Under each arm of a training drone, beside the motor, sits a green status lamp that the instructor watches from the ground. You design its cover. The lamp is an 18 x 34 mm circuit board, 1.6 mm thick, lying against a flat downward-facing seat of about 24 x 40 mm. With the board's centre as datum and the long side along y, two M3 threads in the seat lie at x 4.5, y ±13 mm, and the board has holes to match. The lamp's leads come through a 5 x 9 mm window in the seat, centred at x 4.5, y 0. Two green LEDs face down.

The cover has to hold the board as well, since nothing else does. Expect spray from below, sunlight, vibration and the odd knock on grass. Water that gets in must get out. Yearly need: 6,000, six to an aircraft.

Polycarbonate is clear and takes knocks, and tinted green it shows the lamp's colour even when unlit. It must be a UV-stabilised grade, since the plain one yellows and turns brittle in sunlight. The cover is an open box, 23 x 39 mm at its rim and 9.7 mm high, with 2 mm walls. The 4° of draft lets it leave a simple mould.

Two bosses inside stop 1.3 mm below the rim, so that the screws that hold the cover also clamp the board to its seat. At 1.6 mm, the board's nominal thickness, they couldn't be sure to: boards vary by 10%, and one of 1.44 mm would be left 0.16 mm loose, to rattle. At 1.3 mm they bear on every board, and the rim stands 0.14 to 0.46 mm off the seat. The screws' heads sink 6 mm into the face, out of the way of grass, and bear 3.7 mm below the rim.

The room inside leaves 0.5 mm round the board. Small upright ribs on both ends spread the light sideways. A 5 mm hole in the middle of the face, the lowest point, lets water drain. One of 2 mm would be too small: surface tension can hold 4 x 0.072 / (1000 x 9.81 x 0.002) = 0.015 m, or 15 mm of water, over it, and the room and the face are only 9.7 mm deep together. The 5 mm hole holds 6 mm at most, 4 mm of it inside the room and clear of the board, and vibration shakes out the rest.

The model, in build123d:

```python
"""Lens. Drawn about the motor shaft, with z = 0 on its seat; its two bosses clamp the lamp board."""

import math
from build123d import *

BOARD_T = 1.6
LAMP_BOARD, LAMP_X = (18, 34), -56.5
LENS_SCREW = (-52, 13)
LENS_H = 10
RIM_GAP = 0.3  # the rim stops short of the seat, so that the bosses clamp the thinnest board too
SIDES = (1, -1)
CUT = Mode.SUBTRACT


def tan(degrees):
    return math.tan(math.radians(degrees))


def rect(x0, x1, y0, y1):
    return [(x0, y0), (x1, y0), (x1, y1), (x0, y1)]


def grid(size, x=0, y=0):
    return rect(x - size[0] / 2, x + size[0] / 2, y - size[1] / 2, y + size[1] / 2)


def outline(points, r=0):
    """A sketch through the points, its corners rounded by r."""
    turning = sum(a[0] * b[1] - b[0] * a[1] for a, b in zip(points, [*points[1:], points[0]]))
    with BuildSketch() as sketch:
        Polygon(*(points if turning > 0 else points[::-1]), align=None)
        if r:
            fillet(sketch.vertices(), r)
    return sketch.sketch


def prism(points, z0, z1, draft=0, r=0, on=Plane.XY, mode=Mode.ADD):
    """Extrudes an outline from z0 to z1 above a plane; it narrows by the draft on the way."""
    sign = 1 if z1 > z0 else -1
    with BuildPart() as block:
        extrude(outline([(x, sign * y) for x, y in points]), abs(z1 - z0), taper=draft)
        if r:
            fillet(block.edges().filter_by(Plane.XY, reverse=True), r)
    solid = Plane(on.origin + on.z_dir * z0, on.x_dir, on.z_dir * sign) * block.part.solid()
    return solid if mode == Mode.PRIVATE else add(solid, mode=mode)


def posts(spots, d, z0, z1, draft=0, on=Plane.XY, mode=Mode.ADD):
    """Round bosses or holes from z0 to z1 above a plane; they narrow by the draft on the way."""
    h, along = abs(z1 - z0), on.z_dir * (1 if z1 > z0 else -1)
    feet = [Plane(on.from_local_coords((x, y, z0)), on.x_dir, along) for x, y in spots]
    return add([Solid.make_cone(d / 2, d / 2 - h * tan(draft), h, foot) if draft else Solid.make_cylinder(d / 2, h, foot)
                for foot in feet], mode=mode)


LENS_SCREWS = [(LENS_SCREW[0], side * LENS_SCREW[1]) for side in SIDES]
LENS_SEAT = 4


def lens_room(mode=CUT):
    return prism(grid((LAMP_BOARD[0] + 1, LAMP_BOARD[1] + 1), LAMP_X), 0, 2 - LENS_H, 4, 3.5, mode=mode)


with BuildPart() as lens:
    prism(grid((LAMP_BOARD[0] + 5, LAMP_BOARD[1] + 5), LAMP_X), -RIM_GAP, -LENS_H, 4, 5.5)
    fillet(lens.edges().group_by(Axis.Z)[0], 2.5)
    posts([(LAMP_X + x, side * (LAMP_BOARD[1] / 2 + 2)) for x in (-4, 0, 4) for side in SIDES], 2.6, -RIM_GAP, 3 - LENS_H, 5)  # ribs spread the light
    lens_room()
    for x, y in LENS_SCREWS:
        prism(grid((10, 10), x, y), 1.5 - LENS_H, -BOARD_T, 1, 3.5)
    posts(LENS_SCREWS, 6.4, -LENS_H, -LENS_SEAT, 2, mode=CUT)
    posts(LENS_SCREWS, 3.3, 0, -LENS_H, mode=CUT)
    posts([(LAMP_X, 0)], 5, -LENS_H, 2 - LENS_H, 2, mode=CUT)  # drain, too wide for surface tension to fill the room

result = lens.part
```
